A magnetic drum turns at 2.3 rpm in water-based coolant and lifts out grinding swarf. Design the shaft that carries and drives it. Lengths count from the outer faces of the two side plates, which are 316 mm apart.

- The side plates are 3 mm thick, each with a 26 mm hole for the shaft.
- A plastic flange bush sits on each outer face: bore 20 mm, reaching 13 mm outward.
- The drum has two stainless end discs, 8 mm thick with 24.2 mm bores, which are welded to the shaft. Their middles lie 11 mm inside the faces.
- Drum and magnets weigh about 8 kg, and a sprung squeeze roller adds about 130 N.
- At one end a chain sprocket is fitted: bore 10 mm, length 14 mm, held by an M5 set screw. Its inner face is 15 mm outside the plate, the middle of its teeth 26.5 mm. The pitch radius is 22.9 mm.
- The gearmotor gives at most 8 N m.
- The shaft must not wander endways by more than 1 mm.
- 40 pieces a year.

Constant wetting and the welds to stainless discs both point to 304. The shaft is turned from 26 mm bar, held between chuck and tailstock.

Its middle is 24 mm in diameter, so the discs slide on over the ends and can be welded where they belong. The journals are 19.94 mm, which gives 0.06 mm of play in the bushes. The steps between them stand 315.4 mm apart and run against the bushes, so the shaft has 0.6 mm of end play and needs no rings or collars.

On the driven side the journal runs on to 15 mm, where its shoulder stops the sprocket 2 mm clear of the bush. The last 14 mm are 10 mm in diameter, with a flat 1 mm deep for the set screw.

This end is the weakest place. The chain pulls 8,000 / 22.9 = 349 N, 11.5 mm from the shoulder. With the flat taken off, bending is 349 x 11.5 / 85 = 47 MPa and torsion 0.86 x 8,000 / 5³ = 55 MPa, or about 106 MPa combined. That is roughly half the yield of 304.

CAD program (CadQuery, mm):

```python
"""Drum shaft."""

import cadquery as cq

PLATE = 3
RUN = 0.06
FRAME_80_SHAFT_D = 10
BAND_SHAFT_D = 20
CART_SHAFT_D = 24
SPROCKET_Z = 15
BUSH_H = 13
SEPARATOR_X = (255, 565)
SEPARATOR_W = SEPARATOR_X[1] - SEPARATOR_X[0]


def disc(d, start, end):
    return cq.Workplane("XY", origin=(0, 0, start)).circle(d / 2).extrude(end - start)


def stepped(start, *steps):
    """A shaft from start upward in steps of (diameter, up to z)."""
    profile = cq.Workplane("XZ").moveTo(0, start)
    z = start
    for d, top in steps:
        profile = profile.lineTo(d / 2, z).lineTo(d / 2, top)
        z = top
    return profile.lineTo(0, z).close().revolve(360, (0, 0, 0), (0, 1, 0))


def shaft_flat(d, start, end):
    return (
        cq.Workplane("XY")
        .box(d / 2 + 1, 2 * d, end - start, centered=(False, True, False))
        .translate((d / 2 - 1, 0, start))
    )


span = SEPARATOR_W + 2 * PLATE
driven = True

part = stepped(-span - BUSH_H, (BAND_SHAFT_D - RUN, 0.3 - span), (CART_SHAFT_D, -0.3), (BAND_SHAFT_D - RUN, SPROCKET_Z))
if driven:
    part = part.union(disc(FRAME_80_SHAFT_D, SPROCKET_Z, SPROCKET_Z + 14))
    part = part.cut(shaft_flat(FRAME_80_SHAFT_D, SPROCKET_Z, SPROCKET_Z + 14))

result = part
```
